Crews lift a 5 kg drone battery by a strap on its lid, with wet gloves and in frost. A steel strip already carries the load; what is missing is the body that the hand holds.

The strip is 148 x 13 x 0.38 mm. Near each end it has a lengthwise slot, 10.65 x 6.65 mm, centred 65 mm from the middle. Posts of 6.35 mm stand in these slots and slide by 4 mm as the strap rises. A cap of 24 x 22 mm covers each end and leaves 2.4 mm above the lid.

The strap must bend with the strip, slide freely under the caps and leave no steel edge for fingers to find. Production is 400 a year.

EPDM keeps its grip in the wet and stays supple in frost. It is moulded straight round the steel strip, which is first coated with a bonding agent for EPDM, so nothing can peel off or shift. Pins in the mould hold the strip by its two slots, but only lengthwise and sideways; to keep it at mid-height, it is laid between two equal sheets of raw rubber and pressed.

The body is 150 x 16 mm with 3 mm corners. That puts 1 mm of rubber over the strip's ends and 1.5 mm along its sides, where the fingers close.

Thickness is 2 mm. The strip lies in the middle of it, with 0.81 mm of rubber above and below, so the strap bends without pulling to one side. Under the caps 0.4 mm of height remains free, and the ends can slide.

The slots go through the rubber at the same size as in the steel. The strip's stiff edge therefore takes the posts' load, and the soft rubber beside it carries little.

The part in build123d (millimetres):

```python
"""Carrying strap."""

from build123d import *

HANDLE = (150, 16, 2)
HANDLE_SCREWS = 126
HANDLE_CORE = (148, 13, 0.38)
HANDLE_SLIDE = 4
HANDLE_SLEEVE = (6.35, 1)


def outline(corners):
    """A flat face through corners (x, y) or (x, y, radius)."""
    area = sum(a[0] * b[1] - a[1] * b[0] for a, b in zip(corners, corners[1:] + corners[:1]))
    face = Face(Wire.make_polygon([c[:2] for c in (corners if area > 0 else corners[::-1])]))
    for x, y, radius in (c for c in corners if len(c) > 2):
        face = face.fillet_2d(radius, [face.vertices().sort_by_distance((x, y, 0))[0]])
    return face if face.normal_at().Z > 0 else -face


def oblong(x, y, long, wide, radius):
    return outline([(x + i * long / 2, y + j * wide / 2, radius) for i, j in ((1, 1), (-1, 1), (-1, -1), (1, -1))])


def disc(x, y, d):
    return Pos(x, y) * Face(Wire.make_circle(d / 2))


def flat(face, thickness, holes=(), windows=()):
    """A plate on z = 0 with round holes ((x, y), d) and windows."""
    with BuildPart() as part:
        with BuildSketch():
            add(face)
            if holes or windows:
                add([disc(*at, d) for at, d in holes] + list(windows), mode=Mode.SUBTRACT)
        extrude(amount=thickness)
    return part.part


def strap_slots():
    wide = HANDLE_SLEEVE[0] + 0.3
    return [Pos(way * (HANDLE_SCREWS + HANDLE_SLIDE) / 2, 0) * SlotCenterToCenter(HANDLE_SLIDE, wide).face() for way in (1, -1)]


def make_strap_core():
    return flat(oblong(0, 0, *HANDLE_CORE[:2], 2), HANDLE_CORE[2], windows=strap_slots())


CORE_Z = (HANDLE[2] - HANDLE_CORE[2]) / 2

rubber, core = flat(oblong(0, 0, *HANDLE[:2], 3), HANDLE[2], windows=strap_slots()), make_strap_core()
with BuildPart() as part:
    add(rubber)
    with Locations((0, 0, CORE_Z)):
        add(core, mode=Mode.SUBTRACT)

result = part.part
```
